One end of a round oven at 45 °C needs insulation against a box that may be at 5 °C. Coordinates are from the oven's axis, looking at that end, x to the right and y up, in mm.

1. Cover the end completely, including the edge of the side insulation, which is 76.1 in diameter.
2. A bellows of 9.5 diameter comes out on the axis. It must stay free to flex. Further out it carries a fitting 22 across, which is already in place.
3. Two probes with hexagon heads, 10 across flats and 7 high, stand at (−10, −17) and (10, −17).
4. A cable plug needs a 14 passage at (−17, 10).
5. No more than 2 W may pass.

It is stuck to an aluminium face with a 23 bore on the axis. 600 a year.

The fitting on the bellows decides how the pad goes on. A hole that passes 22 mm would leave the oven's bore open round the bellows. Instead the hole is 10.5 mm, which leaves 0.5 mm all round for flexing, and a 1 mm slit runs from it to the edge. The pad is bent open there and pushed on from the side.

Soft foam allows that, and a steel-rule die cuts outline, holes and slit in one stroke. At 6 mm thick the pad passes 0.04 × 0.00455 / 0.006 × 40 K = 1.2 W; half that thickness would pass 2.4 W. The probes' heads still stand 1 mm proud.

The diameter is 76.1 mm, flush with the side insulation. The probe holes are 12 mm, just over the 11.5 mm across the hexagons' corners. The narrowest web between openings is 7.5 mm, wider than the foam is thick, so the die does not tear it.

The model, in FreeCAD:

```python
"""Pr pad."""

import FreeCAD as App
import Part
from FreeCAD import Vector

BELLOWS_D = 9.5
SHELL_D = 63.5
FOAM_T = 6
HEATER_T = 0.3
SLIT_W = 1
PLUG_AT, PLUG_D = (-17, 10), 14
PROBES = [(-10, -17), (10, -17)]
PROBE_AF = 10
WRAP_BORE = SHELL_D + 2 * HEATER_T
FOAM_D = WRAP_BORE + 2 * FOAM_T


def ring(outside, bore, height):
    return Part.makeCylinder(outside / 2, height).cut(Part.makeCylinder(bore / 2, height))


def slit_pad(bore):
    slit = Part.makeBox(FOAM_D, SLIT_W, FOAM_T, Vector(0, -SLIT_W / 2, 0))
    return ring(FOAM_D, bore, FOAM_T).cut(slit)


pad = slit_pad(BELLOWS_D + 1)
pad = pad.cut(Part.makeCylinder(PLUG_D / 2, FOAM_T, Vector(*PLUG_AT, 0)))
for x, y in PROBES:
    pad = pad.cut(Part.makeCylinder(PROBE_AF / 2 + 1, FOAM_T, Vector(x, y, 0)))

result = pad
Part.show(result)
```
